The top plate closes a small quadcopter's body and carries what rides on it: a 150 g battery and, further forward, a 35 g action camera. At full throttle they press with 9 N and 2.1 N.

Positions are in mm from the middle of the flight controller's four studs, x forward. The plate rests on four posts at (-21.25, ±10.5) and (-62.5, ±10), and in front on two camera cage walls, with screws at (22.5, ±12.3) and (47.5, ±12.3). All screws are M2.5. The cage walls have a shoulder at x = 51.3, where the plate must end. The propellers' tips pass 19.5 from the centreline, so stay within 17.

Antennas stand close behind it, and the pilot wants to see the wiring. The shop can't work carbon fibre. Make it light; 500 a year.

The longest span between screws is from the middle posts to the cage, 43.75 mm. With the battery's 9 N in its middle, the moment is 9 x 43.75 / 4 = 98 N mm. Phenolic laminate 2 mm thick, with 12.6 mm of width left between the openings, sees 98 / 8.4 = 12 MPa, a tenth of its strength. It is also half as heavy as aluminium and doesn't screen the antennas.

That margin pays for four pairs of windows, which save mass and show the wiring. They leave a 4 mm spine down the middle, and slanted struts between them that brace the plate sideways.

The plate is at most 29.2 mm wide, so the propellers clear it by 4.9 mm. It ends at x = 51, 0.3 mm short of the cage's shoulder. The outline is routed from sheet, with 2.7 mm screw holes and 0.3 mm chamfers on the rims.

The part in CadQuery (millimetres):

```python
"""Top plate."""

import cadquery as cq

PLATE_T = 2
EDGE_CHAMFER = 0.3
CORNER_R = 1.2
WINDOW_R = 1.1
M25_CLEAR = 2.7
MID_POST = (-21.25, 10.5)
REAR_POST = (-62.5, 10)
TOP_PLATE_EDGE = [(47, 7.6), (51, 9.8, 0.6), (51, 14.5, 0.6), (12, 14.5), (10.5, 13.5), (-9.8, 13.5), (-11.2, 14.6), (-30.3, 14.6),
                  (-32, 13.3), (-49, 13.3), (-50.5, 14.4), (-58.5, 14.4), (-65.6, 12, 2), (-65.6, 7.8), (-60.5, 5.8), (-58.5, 1.5)]
TOP_WINDOWS = [[(-56.4, 8.3), (-55, 2), (-42.4, 2), (-49.6, 8.3)],
               [(-43, 8.7), (-35.4, 2), (-32.9, 2), (-24.6, 9.3)],
               [(-21.2, 2), (-2.8, 2), (-6.5, 9.2), (-13.5, 9.2)],
               [(0.9, 9.2), (4.8, 2), (12.6, 2), (15.6, 9.2)]]
CAMERA_W = 20  # standard 20 mm flight camera, on M2 side screws
INSERT_PROUD = 0.2  # soft inserts in the cage walls stand out so far towards the flight camera
CAGE_T = 4.2
CAGE_Y = (CAMERA_W + CAGE_T) / 2 + INSERT_PROUD
MOUNT_X = 35
MOUNT_SCREW_PITCH = 25


def mirrored(corners):
    """The same corners on the right side, in the opposite order."""
    return [(x, -y, *radius) for x, y, *radius in reversed(corners)]


def both_sides(*points):
    return [(x, side * y) for x, y in points for side in (1, -1)]


def rounded(corners, radius=CORNER_R):
    """A plate through the corners, each rounded by its own radius or by the general one."""
    body = cq.Workplane("XY").polyline([corner[:2] for corner in corners]).close().extrude(PLATE_T)
    for x, y, *own in corners:
        upright = cq.selectors.NearestToPointSelector((x, y, PLATE_T / 2))
        body = body.edges("|Z").edges(upright).fillet(own[0] if own else radius)
    return body


def symmetric(half, radius=CORNER_R):
    return rounded(half + mirrored(half), radius)


RAIL_SCREW_XS = (MOUNT_X - MOUNT_SCREW_PITCH / 2, MOUNT_X + MOUNT_SCREW_PITCH / 2)
RAIL_SCREWS = both_sides(*[(x, CAGE_Y) for x in RAIL_SCREW_XS])
POSTS = both_sides(MID_POST, REAR_POST)

# only the outer edges are chamfered, so the windows are cut afterwards
plate = symmetric(TOP_PLATE_EDGE).faces("<Z or >Z").edges().chamfer(EDGE_CHAMFER)

for window in TOP_WINDOWS:
    for corners in (window, mirrored(window)):
        plate = plate.cut(rounded(corners, WINDOW_R))

result = (
    plate.faces(">Z")
    .workplane(origin=(0, 0, PLATE_T))
    .pushPoints(POSTS + RAIL_SCREWS)
    .hole(M25_CLEAR)
)
```
